The upper cover of a drone, 50 a year, keeps rain off its electronics at 60 km/h. Take the craft's centre in the arms' plane as datum, nose toward -y. It meets a lower cover at z 0 on an outline 258 mm wide, from y -172 to 143, whose lip stands 1.9 mm inside. In front a ledge of the lower cover, 110 mm wide, runs on to y -180. Four 25 mm arms leave on the diagonals, square to flat faces 158 mm out in front and 147 mm behind; each needs a 34 mm grommet hole centred on z 0. Four M3 screws enter the lip at z 5.5, beside the arms: 60 mm from the front arms' axes and 42 mm from the rear ones', toward the craft's middle. A packed parachute, 78 mm wide, reaches z 66 between y -52 and 45, then slopes by way of z 56 at y 80 to z 42 at y 106. It leaves upward through a hatch 83 mm wide, from y -149 to 118, in a seal with a 2 mm web. A camera face, 90 x 25 mm, looks forward from y -177 at z 18.

Air and rain load this cover only lightly, but it must follow many neighbours in a doubly curved skin. At 50 a year I print it in PA12 powder and paint it white, with no mould to pay back and no draft to respect.

The skin is 1.2 mm thick, and its curvature stiffens it. It is lofted through arches that stand on the rim and rise to 76 mm, clear of the parachute inside. The hatch opening follows the hatch with 2 mm all round for the seal's web.

Round each arm a 52 mm boss stands 2.5 mm proud and gives the grommet a flat seat. The holes are halves, so the cover lifts straight off over the arms. At each screw a 9 mm pad fills the gap to the lip, so that tightening does not bend the skin. A box-shaped nose runs forward to y -180, with a 93 x 27 mm window for the camera. Two rounded ribs mark the brow.

CAD program (CadQuery, mm):

```python
"""Canopy."""

import math
import cadquery as cq

ARM_ANGLES = {"rear right": 45, "rear left": 135, "front left": 225, "front right": 315}
M3_CLEAR = 3.4
WALL = 1.2
SHELL_W, SHELL_FRONT, SHELL_REAR, SHELL_CORNER = 258, -172, 143, 40
SHELL_FACE_R = {"front": 158, "rear": 147}  # the slanted faces that the arms pass
CROWN = [(-172, 32), (-150, 43), (-110, 58), (-60, 70), (0, 76), (45, 72), (80, 62), (112, 45), (143, 22)]
KNEE = 15  # the wall stands upright to this height
NOSE_Y, NOSE_W, NOSE_H = -180, 110, 36
WINDOW_W = 93
WINDOW_H = 27
HATCH = [(29, -149), (37, -110), (41.5, -68), (41.5, 118)]
SEAL_WEB = 2
BROW_RIB, BROW_RIB_D = ((85, -102, 45), (67, -149, 25)), 9
COLLAR_BOSS_D = 52
COLLAR_BOSS_RISE = 2.5
GROMMET_GROOVE_D = 35
GROMMET_HOLE_D = GROMMET_GROOVE_D - 1
CANOPY_SCREW_SIDE, CANOPY_SCREW_Z, CANOPY_SCREW_RISE = {"front": 60, "rear": 42}, 5.5, 1
LIP_PLAY = 0.7


def on_arm(angle, r, side=0):
    """The place that lies r out along an arm and side to its left."""
    c, s = math.cos(math.radians(angle)), math.sin(math.radians(angle))
    return r * c - side * s, r * s + side * c


def both_sides(points):
    return [*points, *[(-x, y) for x, y in reversed(points)]]


def end_of(angle):
    return "rear" if angle < 180 else "front"


def bore(plane, d, depth):
    """A cylinder from the plane's origin against its normal, to be cut as a hole or added as a rib or pad."""
    return cq.Workplane(plane).circle(d / 2).extrude(-depth).val()


def shell_plan(inset=0):
    """The outline of the rim on which canopy and belly meet."""
    side, nose, tail = SHELL_W / 2 - inset, SHELL_FRONT + inset, SHELL_REAR - inset
    front, rear = ((SHELL_FACE_R[end] - inset) * math.sqrt(2) for end in ("front", "rear"))
    corners = both_sides([(front + nose, nose), (side, side - front), (side, rear - side), (rear - tail, tail)])
    plan = cq.Wire.makePolygon([cq.Vector(x, y, 0) for x, y in corners], close=True)
    return plan.fillet2D(SHELL_CORNER - inset, [v for v in plan.Vertices() if abs(v.X) > side - 1])


def read_off(points, at):
    """The height at one place of a curve that is given as points."""
    (a, p), (b, q) = next(((u, v) for u, v in zip(points, points[1:]) if v[0] >= at), points[-2:])
    return p + (q - p) * (at - a) / (b - a)


def dome(inset=0):
    """The canopy's skin, lofted through arches that stand on the rim and reach the crown line."""
    crown = cq.Edge.makeSpline([cq.Vector(y, z, 0) for y, z in CROWN])
    ridge = [
        (crown.positionAt(k / 100) + crown.tangentAt(k / 100).cross(cq.Vector(0, 0, inset))).toTuple()[:2]
        for k in range(101)
    ]
    flank = [e for e in shell_plan(inset).Edges() if e.Center().x > 1]
    widths = sorted({(round(p.y, 4), round(p.x, 4)) for e in flank for p in e.positions([k / 20 for k in range(21)])})
    arches, count = [], 26
    for k in range(count + 1):
        y = widths[0][0] + (widths[-1][0] - widths[0][0]) * k / count
        half, top = read_off(widths, y), read_off(ridge, y)
        knee = min(KNEE, 0.55 * (top + inset))
        side = [(half, -inset), (half, knee * 0.6)] + [
            (half * math.cos(math.radians(a)), knee + (top - knee) * math.sin(math.radians(a)))
            for a in (9, 24, 41, 58, 74)
        ]
        points = [cq.Vector(x, y, z) for x, z in [*side, (0, top), *[(-x, z) for x, z in reversed(side)]]]
        steps = [0, 10, 24, 42, 68, 100, 134]
        arch = cq.Edge.makeSpline(points, parameters=[*steps, 170, *[340 - s for s in reversed(steps)]])
        arches.append(cq.Wire.assembleEdges([arch, cq.Edge.makeLine(points[-1], points[0])]))
    return cq.Solid.makeLoft(arches)


def hatch_prism(grow):
    outline = cq.Wire.makePolygon([cq.Vector(x, y, 20) for x, y in both_sides(HATCH)], close=True)
    low, high = HATCH[0][1] + 0.1, HATCH[-1][1] - 0.1
    outline = outline.fillet2D(150, [v for v in outline.Vertices() if low < v.Y < high])
    outline = outline.fillet2D(5, [v for v in outline.Vertices() if v.Y < low or v.Y > high])
    return cq.Solid.extrudeLinear(outline.offset2D(grow)[0], [], cq.Vector(0, 0, 80))


def arm_face(angle, out=0, side=0, z=0):
    """A plane on the slanted face that an arm passes; its normal points outward."""
    origin = cq.Vector(*on_arm(angle, SHELL_FACE_R[end_of(angle)] + out, side), z)
    return cq.Plane(origin, xDir=cq.Vector(0, 0, 1), normal=cq.Vector(*on_arm(angle, 1), 0))


def canopy_screw_face(angle, out):
    toward_middle = 1 if angle in (45, 225) else -1
    return arm_face(angle, out, toward_middle * CANOPY_SCREW_SIDE[end_of(angle)], CANOPY_SCREW_Z)


def collar_bosses(inset, depth):
    boss = (
        cq.Workplane("XY", origin=(0, 0, COLLAR_BOSS_RISE - inset))
        .circle(COLLAR_BOSS_D / 2 - inset)
        .extrude(-(depth - 2 * inset))
    )
    if not inset:
        boss = boss.faces(">Z").edges().fillet(2)
    return [boss.val().moved(cq.Location(arm_face(a))) for a in ARM_ANGLES.values()]


def grommet_holes():
    return [bore(arm_face(a, 6), GROMMET_HOLE_D, 12) for a in ARM_ANGLES.values()]


def nose(inset):
    block = (
        cq.Workplane("XY")
        .box(NOSE_W - 2 * inset, 38 + 4 * inset, NOSE_H + 1 - inset, centered=(True, False, False))
        .translate((0, NOSE_Y + inset, -1))
        .edges("|Y and >Z")
        .fillet(11 - inset)
    )
    if not inset:
        block = block.faces("<Y").edges("not <Z").fillet(1.5)
    return block.val()


def together(shapes):
    return cq.Workplane("XY").newObject(shapes)


canopy = cq.Workplane(obj=dome()).union(together([nose(0), *collar_bosses(0, 18)]))
for side in (-1, 1):
    start, end = (cq.Vector(side * x, y, z) for x, y, z in BROW_RIB)
    rib = bore(cq.Plane(end, normal=end - start), BROW_RIB_D, (end - start).Length)
    canopy = canopy.union(together([rib]))
canopy = canopy.cut(together([dome(WALL), nose(WALL), *collar_bosses(WALL, 22)]))
pads = [
    bore(canopy_screw_face(a, CANOPY_SCREW_RISE), 9, CANOPY_SCREW_RISE + WALL + LIP_PLAY) for a in ARM_ANGLES.values()
]
canopy = canopy.union(together(pads))
canopy = canopy.split(cq.Face.makePlane(500, 500)).solids(">Z")
screw_holes = [bore(canopy_screw_face(a, 2), M3_CLEAR, 6) for a in ARM_ANGLES.values()]
canopy = canopy.cut(together([hatch_prism(SEAL_WEB), *grommet_holes(), *screw_holes]))
window = cq.Workplane("XZ", origin=(0, NOSE_Y, NOSE_H / 2)).slot2D(WINDOW_W, WINDOW_H).extrude(3, both=True)

result = canopy.cut(window)
```
